Behind each thruster motor of a survey boat, a fairing made of two like pieces encloses the cable's splice and takes the cable's pull. Design the one piece that serves as both.

Datum: the motor base's rear face on the shaft's axis, distances aft.

- Motor base: 37 mm diameter. M3 threads for 16 mm cap screws begin 6 mm ahead of that face, at 10.5 mm on either side of the axis and level with it.
- A shaft collar of 10 mm diameter turns there; the shaft ends 7 mm aft.
- Three leads of 2.4 mm leave the face above the shaft, at 10.5 mm radius, within 25° of the line square to the screws.
- Splice: a cast resin slug, 13 mm diameter, from 20 to 52 mm aft. An 8 mm cable leaves it straight aft.
- If the cable snags at full thrust it pulls with 75 N.
- The space runs flooded and must drain ashore.
- The slug must come free without cutting a lead.
- 400 a year.

Splitting the cone along the shaft lets it open round a finished splice. The split passes through the leads' side, so each half keeps one of the two M3 screws.

The outside runs from 37 mm down to 14 mm diameter over 58 mm. Inside, a space 12.6 mm wide and 27 mm high clears collar and leads, then narrows to the slug. The slug's seat is 12.8 mm, so the closed halves squeeze the resin by 0.2 mm. Behind it the bore drops to 8.2 mm. The shoulder takes the cable's pull: 75 N / 76 mm² = 1 MPa.

To make both halves alike, each has one clearance hole and one 2.3 mm pilot, 11 mm on opposite sides of the axis. Two thread-forming screws then cross the joint, one from each side. A 3.5 mm hole on the split, at top and bottom, drains the space.

PA12 powder printing makes this hollow shape without a tool. I lay the joint face down in the build.

The part in build123d (millimetres):

```python
"""Tail cone half. Two like halves clamp the finished splice and take the cable's pull. With them off, the splice swings aside on its leads,
and collar, rotor and bushes come out.
Z runs forward along the shaft and y up; the motor base's rear face lies at z = -4."""

from build123d import *

HUB_R = 18.5
WEB_Z = (-4, 2)
FLANGE_SCREW_R = 10.5
BUSH_FLANGE = (9.5, 0.75)
SHAFT_Z = (-11, 34)
COLLAR_D = 10
COLLAR_L = 6
COLLAR_Z = WEB_Z[0] - BUSH_FLANGE[1]
CONE_L, CONE_SEAT, CONE_TIP, CONE_ROOM, CONE_SCREW, CONE_JAW = 58, 5, 7, (12.6, 27), (11, -30), 4
POT_D = 13
POT_Z = (-56, -24)
MOTOR_CABLE_D = 8
CLEAR = {2.5: 2.7, 3: 3.4, 4: 4.5}  # clearance holes for M2.5, M3 and M4
CUT = Mode.SUBTRACT


def grid(pitch, counts=(2, 2)):
    """A centred pattern of places."""
    return [Pos(pitch[0] * (i - (counts[0] - 1) / 2), pitch[1] * (j - (counts[1] - 1) / 2)) for i in range(counts[0]) for j in range(counts[1])]


FLANGE_HOLES = grid((2 * FLANGE_SCREW_R, 0), (2, 1))
COLLAR_SCREW = Pos(0, -COLLAR_D / 2, COLLAR_Z - COLLAR_L / 2) * Rot(X=90)
CONE_HALVES, CONE_JOINT = [Rot(Z=0), Rot(Z=180)], Pos(CONE_JAW, *CONE_SCREW) * Rot(Y=90)


def round_bar(d, low, high, mode=Mode.ADD):
    add(Solid.make_cylinder(d / 2, high - low, Plane.XY.offset(low)), mode=mode)


def holes(places, d, low, high):
    add([place * Solid.make_cylinder(d / 2, high - low, Plane.XY.offset(low)) for place in places], mode=CUT)


def ogive(radius, base, length, tip=0):
    """A fairing that runs out from a radius to its tip."""
    start, end = (radius, 0, base), (tip, 0, base + length)
    curve = Edge.make_bezier(start, (radius, 0, base + 0.6 * length), end)
    rest = Wire.make_polygon([end, *([(0, 0, base + length)] if tip else []), (0, 0, base), start], close=False)
    return Solid.revolve(Face(Wire([curve, *rest.edges()])), 360, Axis.Z)


face, (width, height), (front, back) = WEB_Z[0], CONE_ROOM, (POT_Z[1] + 0.2, POT_Z[0] - 0.2)
with BuildPart() as cone:
    add(ogive(HUB_R, face, -CONE_L, CONE_TIP))
    for z, size in ((face, (width, height, 2)), (SHAFT_Z[0] - 3, (width, height, 2)), (front, (POT_D - 3, POT_D - 1, 4))):
        with BuildSketch(Plane.XY.offset(z)):  # room for the collar and the leads
            RectangleRounded(*size)
    loft(ruled=True, mode=CUT)
    round_bar(POT_D - 0.2, back, front, CUT)
    round_bar(MOTOR_CABLE_D + 0.2, face - CONE_L, back, CUT)
    holes([COLLAR_SCREW], 3.5, -2 * HUB_R, HUB_R)  # drains that room
    holes(FLANGE_HOLES, CLEAR[3], face - CONE_SEAT, face)
    holes(FLANGE_HOLES, 6.2, face - CONE_L, face - CONE_SEAT)
    split(bisect_by=Plane.YZ)
    holes([CONE_JOINT], 3.2, -CONE_JAW, 0)
    holes([CONE_JOINT], 6, 0, HUB_R)
    holes([CONE_HALVES[1] * CONE_JOINT], 2.3, -HUB_R, -CONE_JAW)  # pilot for the other half's screw

result = cone.part
```
